The back of a roll-film camera has a red window through which the numbers on the film's backing paper are read. This piece holds the window in the shell.

Heights are from the outer face of the shell's sheet.
- Shell: steel sheet 0.8 mm thick, with a 13.1 mm hole.
- Covering: leather 1 mm thick on the sheet, with a 16.2 mm hole.
- Window: a red disc, 13 mm across and 0.5 mm thick, put in from outside after the covering. It must be protected from scratches when the camera lies on its back.
- The film and its backing paper run in a gap of 0.5 mm behind the sheet's inner face, so nothing may stand out there.
- Clear view: at least 10 mm across.
- No light may pass round the window, and no edge may catch on clothing.
- Needed: 20,000 a year.

The ring has to locate itself in the sheet, border the cut edge of the leather and carry the disc. All its features are round and on one axis, so it is turned from free-cutting brass bar in one set-up, nickelled, and soldered to the steel, which also closes the joint to light.

A 13 mm spigot centres it in the hole. It is exactly 0.8 mm long, so it ends flush with the inside and the paper runs clear. The 16 mm flange fits the hole in the leather and stands 1.3 mm high, 0.3 mm proud of the covering, with its outer edge rounded at 0.4 mm.

The window's seat is 13.1 mm across and 0.6 mm deep. The 0.5 mm disc therefore lies 0.1 mm below the rim, and the rim takes the rubbing. Below the seat the bore narrows to 11 mm, which leaves a ledge about 1 mm wide for the glue.

CAD program (OpenSCAD, mm):

```openscad
// Window ring.

$fn = 96;

SHEET = 0.8;
WINDOW_D = 16;
HEIGHT = 1.3;
FILLET = 0.4;

rotate_extrude()
    polygon(concat(
        [
            [11 / 2, -SHEET],
            [(WINDOW_D - 3) / 2, -SHEET],
            [(WINDOW_D - 3) / 2, 0],
            [WINDOW_D / 2, 0]
        ],
        // rounded outer top edge
        [
            for (i = [0 : 12])
                let (a = i * 90 / 12)
                [
                    WINDOW_D / 2 - FILLET + FILLET * cos(a),
                    HEIGHT - FILLET + FILLET * sin(a)
                ]
        ],
        [
            [13.1 / 2, HEIGHT],
            [13.1 / 2, 0.7],
            [11 / 2, 0.7]
        ]
    ));
```
